An aileron needs something firm to hinge on, and the wing in front of it must be closed. The part runs the whole length of a wing half, between end ribs whose inner faces are 5.5 and 1497 mm from the aeroplane's centreline. The hinge line runs 4.8° off square to the ribs and lies 66 mm ahead of the trailing edge. There the upper and lower skins form a wedge of 12.6° in all, the same along the whole wing. Ribs inside end 79 mm ahead of the trailing edge. Four hinges with 5 mm round shanks, which run from 3 to 22 mm forward of the hinge line, stand 972, 1115, 1259 and 1402 mm out. The aileron pulls on them with about 25 N in all. Left and right wings are mirror images, and 40 pieces are needed a year.

The wedge between the skins is the same along the whole wing, so a strip of constant section fits from root to tip. It is sawn from spruce, with both faces bevelled to the skins: 12 mm wide, 17.5 mm high in front and 14.8 mm behind. Spruce is light, glues to the skins and can be drilled for the hinges.

Its rear face stands 1 mm ahead of the hinge line, which leaves the aileron room to turn. The ends are mitred by 4.8° to meet the ribs. The strip is about 1496 mm long.

Four 5.1 mm holes go right through, so each hinge shank is glued over 10 mm and its end stands free in the wing. With about 6 N a hinge, that is ample. The section is alike above and below, so one piece, turned over, serves both wings.

The model, in build123d:

```python
"""Rear spar, as it lies in the left wing. The origin is on the hinge line, 1200 mm out from the aeroplane's centreline; x runs outward along the hinge line, y aft, z up."""

import math
from build123d import *

def sin(a):
    return math.sin(math.radians(a))


def cos(a):
    return math.cos(math.radians(a))


def tan(a):
    return math.tan(math.radians(a))


def angle(rise, run):
    return math.degrees(math.atan2(rise, run))


PLY = 3
BOND = 0.1  # glue line
HALF_SPAN = 1500
ROOT_X = 1.5
ROOT_TE = 1192
TIP_TE = 1066
NOSE_HEIGHT = 3.5  # the section, in per cent of the chord, after Clark Y
UPPER = [(0, NOSE_HEIGHT), (1.25, 5.4), (5, 7.7), (10, 9.3), (20, 10.9), (30, 11.2), (40, 10.9), (50, 10), (60, 8.6), (70, 6.7)]
SWEEP = angle(ROOT_TE - TIP_TE, HALF_SPAN)
WEDGE = angle(UPPER[-1][1], (100 - UPPER[-1][0]) * cos(SWEEP)) / 2
ROOT_RIB = 4
REAR_SPAR_W = 12
AILERON_IN, AILERON_OUT, AILERON_CHORD, AILERON_HORN = 937, 1437, 66, 1200
HINGE_D = 5
HINGE_L = 22
HINGE_GAP = 1


def post(d, z0, z1, mode=Mode.ADD):
    with Locations((0, 0, (z0 + z1) / 2)):
        Cylinder(d / 2, abs(z1 - z0), mode=mode)


def bore(d, z0, z1):
    post(d, z0, z1, Mode.SUBTRACT)


def outline(points, mode=Mode.ADD):
    turning = sum(a[0] * b[1] - a[1] * b[0] for a, b in zip(points, [*points[1:], points[0]]))
    Polygon(*(points if turning > 0 else points[::-1]), align=None, mode=mode)


def facing(point, normal, x_dir=None):
    return Plane(point, x_dir, normal).location if x_dir else Plane(point, z_dir=normal).location


def strip(half_section, start, end, mitres=(0, 0)):
    """A sawn strip along x, alike above and below; half_section is (y, z), and a mitre moves its end along x with y."""
    with BuildPart() as stock:
        with BuildSketch(Plane.YZ.offset(start - 60)):
            outline(half_section + [(y, -z) for y, z in half_section[::-1]])
        extrude(amount=end - start + 120)
        for x, mitre, keep in ((start, mitres[0], Keep.TOP), (end, mitres[1], Keep.BOTTOM)):
            split(bisect_by=Plane((x, 0, 0), z_dir=(cos(mitre), -sin(mitre), 0)), keep=keep)
    return stock.part


def along_hinge(x):
    return (x - AILERON_HORN) / cos(SWEEP)


AILERON_HINGES = [along_hinge(AILERON_IN + 35 + k * (AILERON_OUT - AILERON_IN - 70) / 3) for k in range(4)]


def drill_hinges(stations, depth):
    with Locations(*[facing((x, 0, 0), (0, 1, 0)) for x in stations]):
        bore(HINGE_D + BOND, 0, depth)


REAR_SPAR = ([(-y, (AILERON_CHORD + y) * tan(WEDGE)) for y in (HINGE_GAP + REAR_SPAR_W, HINGE_GAP)],
             along_hinge(ROOT_X + ROOT_RIB + 0.3), along_hinge(HALF_SPAN - PLY - 0.3), (-SWEEP, -SWEEP))

with BuildPart() as spar:
    add(strip(*REAR_SPAR))
    drill_hinges(AILERON_HINGES, -HINGE_L)

result = spar.part
```
